This shaft lifts one end of a carriage by two chains. Positions are from its middle.

- Pillow blocks, bore 40 mm, at 0, ±700 and ±830, held by grub screws
- Lift sprockets at ±905, hubs pointing outward and ending at ±947, each with its keyway in line with the middle of a tooth
- Drive sprocket at +165, hub outward to +227

All sprockets have 40 mm bores and 12 × 8 mm round-ended keys: 50 mm long centred at ±922, and 70 mm long centred at +192. The keys stand 3 mm proud of the shaft. Both lift sprockets must have their teeth at the same angle, or the carriage hangs crooked.

At worst each lift sprocket takes 360 N m and pulls down with 4.6 kN. The drive sprocket brings in 720 N m, with a sideways chain pull of 5.9 kN. It turns slowly, at up to 24 rpm, indoors. We build 40 a year.

Bearings and sprockets all have the same bore, so the shaft can be plain 40 mm ground C45 bar, 1,910 mm long, with no turned steps. It ends 8 mm beyond the hubs.

The hardest place is the drive sprocket. Treated as a simple span from 0 to 700, the chain bends the shaft there with 5.9 × 165 × 535 / 700 = 744 N m. With the keyway taken out of the section, that is about 139 MPa, below C45's yield of some 300 MPa.

But the shaft turns, so this bending reverses at every turn, and the keyway's ends roughly double it. A ground 40 mm C45 bar stands some 230 MPa of reversed bending, so 2 × 139 = 278 MPa would be too much. The simple span overstates the load, though. The shaft runs on through all five bearings, and the moments over those at 0 and 700, 293 and 264 N m, relieve it: 744 - (293 × 535 + 264 × 165) / 700 = 458 N m. That is 85 MPa, or 171 MPa at the keyway's ends. Each side also carries a steady twist of 360 N m, 31 MPa in shear. Against a tensile strength of 600 MPa, the two together use 171 / 230 + 1.73 × 31 / 600 = 0.83 of what the bar can stand. It holds, with a margin of about 1.2, but only with all five bearings in line.

Three closed keyways, 5 mm deep, are milled into the bar. Their round ends keep the keys from wandering. All three lie on one line. One lift sprocket is turned over, so their teeth stand at the same angle only because each sprocket's keyway is in line with the middle of a tooth; they must be ordered so. On the 70 mm key's 58 mm straight flank the pressure is 36,000 / (5 × 58) = 124 MPa in the shaft. The sprocket, also of C45, bears only on the 3 mm that stand proud: 36,000 / (3 × 58) = 207 MPa, still below yield. The bar is oiled, because paint would spoil the fits.

CAD program (build123d, mm):

```python
"""Hoist shaft."""

from build123d import *

SIDES = (-1, 1)
TUBE_CORNER = 1.5  # outside corner radius, in walls
SHAFT_D = 40
SHAFT_L = 1910
CHAIN_Y, DRIVE_CHAIN_Y = 905, 165
HUB_KEY_AT = 17
KEYS = {40: (12, 8, 5, 50), 30: (8, 7, 4, 32), 25: (8, 7, 4, 25)}  # DIN 6885 by shaft: width, height, depth in the shaft, length
DRIVE_KEY = (12, 8, 5, 70)
DRIVE_KEY_AT = 27
CUT = Mode.SUBTRACT


def keyway(x, d, size=None):
    """The seat of a key, or a groove of another size, on top of a shaft that lies along x."""
    w, _, depth, length = size or KEYS[d]
    with BuildPart() as seat:
        with BuildSketch(Plane((x, 0, d / 2 - depth))):
            SlotOverall(length, w)
        extrude(amount=depth)
    return seat.part


LIFT_KEYS_Y, DRIVE_KEY_Y = [s * (CHAIN_Y + HUB_KEY_AT) for s in SIDES], DRIVE_CHAIN_Y + DRIVE_KEY_AT
length = SHAFT_L
section = SHAFT_D
cuts = [keyway(x, SHAFT_D) for x in LIFT_KEYS_Y] + [keyway(DRIVE_KEY_Y, SHAFT_D, DRIVE_KEY)]
lead = 0

with BuildPart() as piece:
    with BuildSketch(Plane.YZ):
        if not isinstance(section, tuple):
            Circle(section / 2)
        elif len(section) == 2:
            Rectangle(*section)
        else:
            w, h, wall = section
            RectangleRounded(w, h, TUBE_CORNER * wall)
            RectangleRounded(w - 2 * wall, h - 2 * wall, (TUBE_CORNER - 1) * wall, mode=CUT)
    extrude(amount=length / 2, both=True)
    if lead:
        chamfer(piece.edges().filter_by(GeomType.CIRCLE), lead)
    if cuts:
        add(list(cuts), mode=CUT)

result = piece.part
```
